- Gives a turning rubber seal a clean track on the deck of a firefighting robot, round the monitor's vertical pan axis, and keeps water on the deck from running into the bearings below.
- Datum: pan axis, deck's top face.
- Deck hole: 98 mm. A turning steel flange of 96 mm passes through it.
- Seal: a V-ring that turns with the monitor; its lip touches down at a radius of about 54 mm. It works at a fitted width of 9 mm under a brim that lies 12 mm above the deck.
- Six M6 screws on a 128 mm circle, the first at 0 degrees, hang the pan unit under the deck. They pull up to 0.8 kN each.
- Two sensors in 12 mm rubber grommets stand through the deck at a radius of 65.3 mm, at 40 and 140 degrees.
- Hose water, grit; 20 a year.

Brim height less seal width leaves 3 mm, so that is the thickness. It also lifts the track above water that runs over the deck.

A rubber lip wears on rust, paint or turning marks. Cold-rolled stainless 304 sheet is smooth and clean as it comes, so the ring is laser cut and its face needs no machining; tumbling takes off the burr.

The bore is 98 mm, like the deck's, and clears the flange by 1 mm all round. The outside is 144 mm, which takes the six M6 screws within the ring. They clamp it together with the pan unit, so it needs no fixing of its own. It goes down on a bead of sealant, laid unbroken round the bore and inside the screws and notches, as water would otherwise creep under the ring and into the deck's hole. Their button heads begin at a radius of 58.7 mm, clear of the lip at 54.

At the two sensors I cut notches 14 mm wide, open to the rim. They pass the grommets with 1 mm on each side, and water can drain out of them.

CAD program (build123d, mm):

```python
"""Pan collar."""

import math
from build123d import *

CLEAR = {3: 3.4, 4: 4.5, 5: 5.5, 6: 6.6, 8: 9.0, 10: 11.0}
PAN_Y = 45
SENSOR_HOLE = 11
SENSORS = [(-50, -42), (50, -42)]
SENSOR_R = math.hypot(*SENSORS[0])
PAN_PCD = 128
PAN_HOLE = 98
COLLAR_T = 3
COLLAR_OUT = 72


def circle_of(d, count, start=0):
    return [(d / 2 * math.cos(a), d / 2 * math.sin(a)) for a in (math.radians(start + 360 * k / count) for k in range(count))]


def face_at(origin, out):
    """A plane on a face whose outward normal is out."""
    return Plane(origin, z_dir=out)


def holes(d, places, way, depth):
    add([Solid.make_cylinder(d / 2, depth, face_at(p, way)) for p in places], mode=Mode.SUBTRACT)


def on_z(spots, z):
    return [(x, y, z) for x, y in spots]


Z = (0, 0, 1)
PAN_SCREWS = circle_of(PAN_PCD, 6)
DECK_SENSORS = [(-u, PAN_Y - v) for u, v in SENSORS]

with BuildPart() as collar:
    with BuildSketch():
        Circle(COLLAR_OUT)
        Circle(PAN_HOLE / 2, mode=Mode.SUBTRACT)
        for x, y in DECK_SENSORS:
            with Locations(Rot(0, 0, math.degrees(math.atan2(y - PAN_Y, x))) * Pos(SENSOR_R + 5, 0)):
                SlotCenterToCenter(10, SENSOR_HOLE + 3, mode=Mode.SUBTRACT)
    extrude(amount=COLLAR_T)
    holes(CLEAR[6], on_z(PAN_SCREWS, 0), Z, COLLAR_T)

result = collar.part
```
